The worm reducer that drives the robot's lift is first lined up with its shafts and only then screwed to the frame. Welding leaves the frame's top plate uneven, so a gap stays under the reducer's foot. It is about 1 mm and differs from robot to robot. Fill it to within 0.05 mm, so that tightening the screws doesn't pull the shafts out of line.

The foot is 92 × 70 mm with 5 mm corner radii. Four M6 screws pass through it on a 76 × 54 pattern, centred. The reducer's reaction is up to 13 N m about the 92 mm direction, and the filling must not creep under the screws. Fitters lay it in by hand. 200 robots a year.

A filling that must not creep should be metal, and one that differs on every robot should be cheap to cut in many thicknesses. I laser-cut it from DC01 sheet. The nominal piece is 1 mm thick, and sheets from 0.05 to 1 mm make up the measured gap. Every sheet is deburred on both faces, round the holes too: a burr could hold the foot up by more than the 0.05 mm allowed, and cut the fitter's fingers.

It covers the whole 92 × 70 foot. Four loose washers would also fill the gap, but they shift while the reducer is lowered, and the foot would bridge between them. One plate keeps the stack together and spreads the clamping.

The reaction adds 13 N m / 54 mm / 2 = 120 N at a screw, little against an M6's clamping force. The holes are 6.6 mm, so the reducer can still settle sideways to its shafts. Corners have a 3 mm radius.

CAD program (CadQuery, mm):

```python
"""Reducer shim."""

import cadquery as cq

DRIVE_SHIM = 1  # nominal; made up from sheets of 0.05 to 1 to suit the measured gap
SHIM_R = 3
REDUCER_SCREWS = (76, 54)
REDUCER_FOOT = (REDUCER_SCREWS[0] + 16, REDUCER_SCREWS[1] + 16)
CLEAR = {3: 3.4, 4: 4.5, 5: 5.5, 6: 6.6, 8: 9}  # clearance holes, ISO 273

shim = (
    cq.Workplane("XY")
    .rect(*REDUCER_FOOT)
    .extrude(DRIVE_SHIM)
    .edges("|Z")
    .fillet(SHIM_R)
    .cut(
        cq.Workplane("XY")
        .rarray(*REDUCER_SCREWS, 2, 2)
        .circle(CLEAR[6] / 2)
        .extrude(DRIVE_SHIM)
    )
)

result = shim
```
